- Foot of an upright syringe pump: joins its frame to the base, and holds the motor and the drive screw's lower bearing.
- Datum: middle of the front face's lower edge; x right, y rearward, z up. Base below z 0; motor and bearing top at z 16.5.
- Base: M4 from below at (±23, 18), (±36, 50).
- Frame plate on the front: M4 at x ±20, ±36, dowels 3 mm at ±28, all z 8.5.
- Panels, M3: x ±44 (y 60, z 6.5); y 68 (x ±17, ±39, z 12.5). Guard on top, M3: (21, 36), (37, 36).
- Screw axis (0, 12): bearing 16 × 5 mm, axially free.
- NEMA 17 motor, shaft down, at (−8, 46), shifting 2 mm along y; screws from below.
- Pulleys, 16 mm across, and belt reach z 7.
- Cable bush, 10 mm, at (−36, 31).
- Loads: 380 N down at (31, 16) if the carriage overruns; motor 0.138 N m.
- Dry, indoors; 150 yearly.

Motor, bearing and frame have to keep their places relative to each other, so one milled block of 6061 holds them all. It fills the space between the panels: 88 × 68 × 16.5 mm.

A pocket from below houses belt and pulleys. It is 8.5 mm deep, which clears the pulleys by 1.5 mm and leaves a web of 8 mm under the motor. The pocket keeps away from the overrunning carriage, which lands on metal of full height, solid but for tapped holes.

The motor's pilot and its four screws sit in slots 2 mm longer than wide, all along y, so sliding the motor tensions the belt. The bearing's seat is 6 mm deep for a bearing of 5, which gives it 1 mm to float above a ledge with a 13 mm hole.

The rear threads enter the web, since the wall behind the pocket is only 2 mm thick. M4 threads are 9.5 mm deep.

The model, in FreeCAD:

```python
"""Foot block. The brief's datum lies at (0, 46, 16.5) here; WIRE_HOLE, REAR_SCREWS and GUARD_SCREWS count x from 59 mm left of it."""

import math

import FreeCAD as App
import Part
from FreeCAD import Vector

TOWER_W = 118
SEAM_Z = 16.5
MID_X = TOWER_W / 2
CLEAR = {3: 3.4, 4: 4.5}
LEAD_IN = 0.4
THREAD = {"bottom plate": 6, "socket": 10, "plate edge": 7.5, "plate top": 8.5, "foot block": 9.5, "panel": 6, "top block": 8, "lead nut": 6, "arm": 6.5, "flag": 5.7}  # depths
TIGHT = 0.02  # holes for dowels are reamed so much under size
WIRE_HOLE = (23, 77)
BUSH_WAY_D = 11
SCREW_Y = 58
MOTOR_AT = (-8, 92)
PLATE_Y = 46
PLATE_T = 8
PLATE_W = 88
FOOT_TOP, FOOT_WEB, FOOT_BACK = 33, 8, 114
FOOT_FACE_Z = 25
FOOT_FACE_SCREWS = (-36, -20, 20, 36)
FOOT_DOWELS = (-28, 28)
FOOT_SCREWS = [(s * x, y) for x, y in ((23, 64), (36, 96)) for s in (-1, 1)]
NEMA_HOLES = 31
NEMA_PILOT = 22
BELT_TAKE_UP = 2
PILOT_SLOT, FRAME_DOWEL_DEPTH = NEMA_PILOT + 0.2, 6
BEARING_OD = 16
BEARING_W = 5
BEARING_RELIEF = 13
BEARING_FLOAT = 1
SIDE_SCREWS = [(PLATE_Y - PLATE_T / 2, 90), (PLATE_Y - PLATE_T / 2, 200), (106, 23)]  # two into the pump plate and one into the foot block
REAR_SCREWS = [(MID_X + x, FOOT_TOP - FOOT_WEB / 2) for x in (-39, -17, 17, 39)]
GUARD_SCREWS = [(x, 82) for x in (80, 96)]
UP = Vector(0, 0, 1)
DOWN = Vector(0, 0, -1)
FRONT = Vector(0, -1, 0)
BACK = Vector(0, 1, 0)


def shifted(points, origin):
    return [(x + origin[0], y + origin[1]) for x, y in points]


def outline(corners):
    """A polygon; a third number rounds that corner."""
    points = [Vector(c[0], c[1], 0) for c in corners]
    ends, arcs = [], []
    for i, corner in enumerate(corners):
        p = points[i]
        if len(corner) < 3:
            ends.append((p, p))
            arcs.append(None)
            continue
        r = corner[2]
        u = (points[i - 1] - p).normalize()
        v = (points[(i + 1) % len(points)] - p).normalize()
        half = u.getAngle(v) / 2
        reach = r / math.tan(half)
        start, end = p + u * reach, p + v * reach
        middle = p + (u + v).normalize() * (r / math.sin(half) - r)
        ends.append((start, end))
        arcs.append(Part.Arc(start, middle, end).toShape())
    edges = []
    for i, arc in enumerate(arcs):
        if arc:
            edges.append(arc)
        edges.append(Part.LineSegment(ends[i][1], ends[(i + 1) % len(ends)][0]).toShape())
    return Part.Face(Part.Wire(edges))


def raised(face, z0, z1):
    """A flat outline made solid between two heights."""
    return face.translated(Vector(0, 0, z0)).extrude(Vector(0, 0, z1 - z0))


def tapped(point, out, d, thread, drilled=None, core=None):
    """The room of a blind tapped hole from its mouth inward: thread, tap drill and its point."""
    core, drilled = core or {3: 2.5, 4: 3.3}[d], drilled or thread + {3: 2, 4: 2.5}[d]
    inward = out * -1
    return Part.makeCylinder(d / 2, thread, point, inward).multiFuse([
        Part.makeCylinder(core / 2, drilled, point, inward),
        Part.makeCone(core / 2, 0, 0.18 * core, point + inward * drilled, inward),
    ])


def lead_in(point, d, size=LEAD_IN):
    """The chamfer at the mouth of a bore that opens upward."""
    return Part.makeCone(d / 2 + size, d / 2 - 0.1, size + 0.1, point, DOWN)


NEMA_SQUARE = [(i * NEMA_HOLES / 2, j * NEMA_HOLES / 2) for i in (-1, 1) for j in (-1, 1)]
NEMA_AT = shifted(NEMA_SQUARE, MOTOR_AT)
FOOT_PANEL_TAPS = [(Vector(x - MID_X, FOOT_BACK, z), BACK) for x, z in REAR_SCREWS] + [(Vector(s * PLATE_W / 2, *SIDE_SCREWS[2]), Vector(s, 0, 0)) for s in (-1, 1)]  # place, way out
FOOT_GUARD_TAPS = shifted(GUARD_SCREWS, (-MID_X, 0))


def foot_plan():
    w = PLATE_W / 2
    return outline([(-w, PLATE_Y), (w, PLATE_Y), (w, FOOT_BACK, 1), (-w, FOOT_BACK, 1)])


def belt_room():
    (x, y), a, b = MOTOR_AT, NEMA_HOLES / 2 + 3.75, NEMA_HOLES / 2 + 4.5
    return outline([(x - a, y - b, 3.5), (-15, y - b), (-15, SCREW_Y - 9, 5), (15, SCREW_Y - 9, 5), (15, SCREW_Y + 8, 5), (x + a, y - b), (x + a, y + b, 3.5), (x - a, y + b, 3.5)])


def take_up(point, d):
    """A slot in which the motor slides to tension the belt."""
    x, r = point[0], d / 2
    y0, y1 = point[1] - BELT_TAKE_UP / 2, point[1] + BELT_TAKE_UP / 2
    return Part.Face(Part.Wire([
        Part.LineSegment(Vector(x + r, y0, 0), Vector(x + r, y1, 0)).toShape(),
        Part.Arc(Vector(x + r, y1, 0), Vector(x, y1 + r, 0), Vector(x - r, y1, 0)).toShape(),
        Part.LineSegment(Vector(x - r, y1, 0), Vector(x - r, y0, 0)).toShape(),
        Part.Arc(Vector(x - r, y0, 0), Vector(x, y0 - r, 0), Vector(x + r, y0, 0)).toShape(),
    ]))


web = FOOT_TOP - FOOT_WEB
part = raised(foot_plan(), SEAM_Z, FOOT_TOP)
part = part.cut(raised(belt_room(), SEAM_Z, web))
for point, d in [(MOTOR_AT, PILOT_SLOT), *((p, CLEAR[3]) for p in NEMA_AT)]:
    part = part.cut(raised(take_up(point, d), web, FOOT_TOP))

bearing_at = Vector(0, SCREW_Y, FOOT_TOP)
part = part.cut(Part.makeCylinder(BEARING_RELIEF / 2, FOOT_WEB, bearing_at, DOWN))
part = part.cut(Part.makeCylinder(BEARING_OD / 2, BEARING_W + BEARING_FLOAT, bearing_at, DOWN))
part = part.cut(lead_in(bearing_at, BEARING_OD))
part = part.cut(Part.makeCylinder(BUSH_WAY_D / 2, FOOT_TOP - SEAM_Z, Vector(WIRE_HOLE[0] - MID_X, WIRE_HOLE[1], SEAM_Z)))

holes = [tapped(Vector(x, y, SEAM_Z), DOWN, 4, THREAD["foot block"]) for x, y in FOOT_SCREWS]
holes += [tapped(Vector(x, PLATE_Y, FOOT_FACE_Z), FRONT, 4, THREAD["foot block"]) for x in FOOT_FACE_SCREWS]
holes += [tapped(Vector(x, PLATE_Y, FOOT_FACE_Z), FRONT, 3 - TIGHT, FRAME_DOWEL_DEPTH, FRAME_DOWEL_DEPTH + 1, 2.8) for x in FOOT_DOWELS]
holes += [tapped(point, out, 3, THREAD["panel"]) for point, out in FOOT_PANEL_TAPS]
holes += [tapped(Vector(x, y, FOOT_TOP), UP, 3, THREAD["panel"]) for x, y in FOOT_GUARD_TAPS]
for hole in holes:
    part = part.cut(hole)

result = part.removeSplitter()
Part.show(result)
```
